Each wheel of a 1.4 kg robot car sits directly on a gear motor's plastic shaft, 5.4 mm round with flats 3.7 mm apart. Measured inward from the wheel's middle plane, the shaft ends at 11 mm, the car's wall is at 18.5 mm and the gearcase at 20 mm. A rubber tyre, 65 mm outside and 26 wide, has to be held: its beads have a 47.6 mm bore and measure 23 mm over their outer faces, and beyond them it opens to 51.8 mm. The wheel carries 3.4 N, with 2.7 N sideways at the ground in a turn, and up to 0.08 N m of torque. Students push it on by hand, without tools, and it must stay on. 8,000 a year, indoors.

At 8,000 a year a mould pays, and ABS is tough enough for a hub that is pushed on and off. The tyre sits on a 48.8 mm seat between two 51.6 mm flanges, 23 mm apart. That groove is an undercut, so two slides form it.

The shaft ends 11 mm inside the middle plane, so a long hub reaches back from the spokes to 17.7 mm, 0.8 short of the wall. Its flatted socket holds 6.7 mm of shaft and ends in a step that stops it. With 0.1 mm of play alone it would fall off. Four crush ribs, 4 mm long and 0.2 tight across each pair, grip the shaft and even out moulding scatter. The flats carry the torque.

Five spokes near the outer face are channelled from behind, which keeps their skin at about 2 mm against sink marks. Five gussets brace the hub against the sideways load, and five ribs stay the barrel behind the spokes. The walls along the pull have draft, except in the socket.

The part in build123d (millimetres):

```python
"""Rim. z = 0 is the wheel's middle plane and z points outward, so what the brief measures inward is negative here."""

import math
from build123d import *

WHEEL_W = 26
TRACK = 174
RIM_FLANGE_R, RIM_SEAT_R, RIM_BORE_R, RIM_STEP_R = 25.8, 24.4, 22.7, 20.5
RIM_FLANGE_T, RIM_STEP_Z, RIM_WEB_Z = 1.5, 10, 7.5
SPOKES, SPOKE_TIP_W, SPOKE_ROOT_R, SPOKE_TOP_Z = 5, 6, 9, 11.8
DISH_R, DISH_Z, CAP_R = 8, 9.3, 4.8
HUB_D, HUB_END_Z, HUB_CORE_D, GUSSET_T = 9, -17.7, 3.4, 1.1
SOCKET_PLAY, SHAFT_GRIP = 0.1, 0.2  # the socket is larger than the TT motor's shaft, and smaller across its crush ribs, for a hand to press home
RIB_D, RIB_L, RIB_LEAD = 0.4, 4, 1  # a crush rib on each flat and each round of the socket
STAY_T, STAY_END_Z = 1.1, -11  # a rib in the barrel behind each spoke
SHEET = 1.5
BOX_W = 137
SHAFT_D, SHAFT_FLAT, SHAFT_OUT = 5.4, 3.7, 9
UP, DOWN = (Align.CENTER, Align.CENTER, Align.MIN), (Align.CENTER, Align.CENTER, Align.MAX)


def window(grow):
    """The opening between two spokes, about +x."""
    half = math.pi / SPOKES - math.asin(SPOKE_TIP_W / 2 / RIM_STEP_R)
    tip = (RIM_STEP_R * math.cos(half), RIM_STEP_R * math.sin(half))
    with BuildSketch(mode=Mode.PRIVATE) as opening:
        with BuildLine():
            Polyline(tip, (SPOKE_ROOT_R, 0), (tip[0], -tip[1]))
            ThreePointArc((tip[0], -tip[1]), (RIM_STEP_R, 0), tip)
        make_face()
        fillet(opening.vertices().sort_by(Axis.X)[0], 3)
        fillet(opening.vertices().sort_by(Axis.X)[-2:], 0.8)
        if grow:
            offset(amount=grow)
    return opening.sketch


def rim_hollows():
    """What is cored from behind: a channel in each spoke, the hub and its ribbed socket for the flatted shaft."""
    socket_end = BOX_W / 2 - SHEET + SHAFT_OUT - TRACK / 2
    with BuildPart(mode=Mode.PRIVATE) as hollows:
        with BuildSketch(Plane.XY.offset(RIM_WEB_Z)):
            with PolarLocations(0, SPOKES):
                Polygon((DISH_R + 1.8, -3.6), (RIM_STEP_R - 1, -1.6), (RIM_STEP_R - 1, 1.6), (DISH_R + 1.8, 3.6), align=None)
        extrude(amount=2, taper=3)
        with Locations((0, 0, socket_end)):
            Cone(HUB_CORE_D / 2, HUB_CORE_D / 2 - 0.25, DISH_Z - socket_end, align=UP)
        with BuildSketch(Plane.XY.offset(HUB_END_Z)):
            Circle((SHAFT_D + SOCKET_PLAY) / 2)
            Rectangle(SHAFT_FLAT + SOCKET_PLAY, 2 * SHAFT_D, mode=Mode.INTERSECT)
        extrude(amount=socket_end - HUB_END_Z)
        flat, arc = ((size - SHAFT_GRIP + RIB_D) / 2 for size in (SHAFT_FLAT, SHAFT_D))
        with Locations((0, 0, socket_end - RIB_L)), Locations((flat, 0), (-flat, 0), (0, arc), (0, -arc)):  # crush ribs, which run out toward the mouth
            Cylinder(RIB_D / 2, RIB_L, align=UP, mode=Mode.SUBTRACT)
            Cone(0, RIB_D / 2, RIB_LEAD, align=DOWN, mode=Mode.SUBTRACT)
        with BuildSketch(Plane.XY.offset(HUB_END_Z)):  # lead-in
            Circle(SHAFT_D / 2 + 0.4)
            Rectangle(SHAFT_FLAT + 0.8, 2 * SHAFT_D, mode=Mode.INTERSECT)
        extrude(amount=0.7, taper=45)
    return hollows.part


face, flange = WHEEL_W / 2, WHEEL_W / 2 - RIM_FLANGE_T
with BuildPart() as rim:
    with BuildSketch(Plane.XZ) as section:
        Polygon((0, SPOKE_TOP_Z - 0.5), (CAP_R - 0.4, SPOKE_TOP_Z - 0.5), (CAP_R, DISH_Z), (DISH_R - 0.8, DISH_Z), (DISH_R, SPOKE_TOP_Z),  # cap and dish
                (RIM_STEP_R - 1, SPOKE_TOP_Z - 0.6), (RIM_STEP_R + 0.4, RIM_STEP_Z), (RIM_BORE_R - 0.1, RIM_STEP_Z), (RIM_BORE_R + 0.1, face),  # spokes and step
                (RIM_FLANGE_R, face), (RIM_FLANGE_R, flange + 0.1), (RIM_SEAT_R, flange), (RIM_SEAT_R, -flange), (RIM_FLANGE_R, -flange - 0.1), (RIM_FLANGE_R, -face),  # tyre seat
                (RIM_BORE_R + 0.3, -face), (RIM_BORE_R - 0.05, RIM_WEB_Z), (HUB_D / 2 + 0.05, RIM_WEB_Z), (HUB_D / 2 - 0.25, HUB_END_Z), (0, HUB_END_Z), align=None)
        fillet(section.vertices().group_by(Axis.Y)[-1], 0.7)
        fillet([v for v in section.vertices() if math.isclose(v.Y, RIM_WEB_Z)], 0.8)  # roots of hub and barrel
    revolve(axis=Axis.Z)
    opening = loft([Plane.XY.offset(RIM_WEB_Z) * window(0), Plane.XY.offset(face) * window(0.2)], mode=Mode.PRIVATE)
    with PolarLocations(0, SPOKES, start_angle=180 / SPOKES):
        add(opening, mode=Mode.SUBTRACT)
    root = Plane.XY.offset(RIM_WEB_Z) * Pos(HUB_D / 2 + 1.8, 0) * Face.make_rect(6, GUSSET_T)
    toe = Plane.XY.offset(-6) * Pos(HUB_D / 2 - 0.5, 0) * Face.make_rect(1.4, GUSSET_T - 0.25)
    gusset = loft([root, toe], mode=Mode.PRIVATE)
    root = Plane.XY.offset(RIM_WEB_Z) * Pos((RIM_STEP_R + RIM_BORE_R) / 2 + 0.3, 0) * Face.make_rect(RIM_BORE_R - RIM_STEP_R + 0.6, STAY_T)
    toe = Plane.XY.offset(STAY_END_Z) * Pos(RIM_BORE_R + 0.2, 0) * Face.make_rect(0.8, STAY_T - 0.35)
    stay = loft([root, toe], mode=Mode.PRIVATE)
    with PolarLocations(0, SPOKES):
        add([gusset, stay])
    add(rim_hollows(), mode=Mode.SUBTRACT)

result = rim.part
```
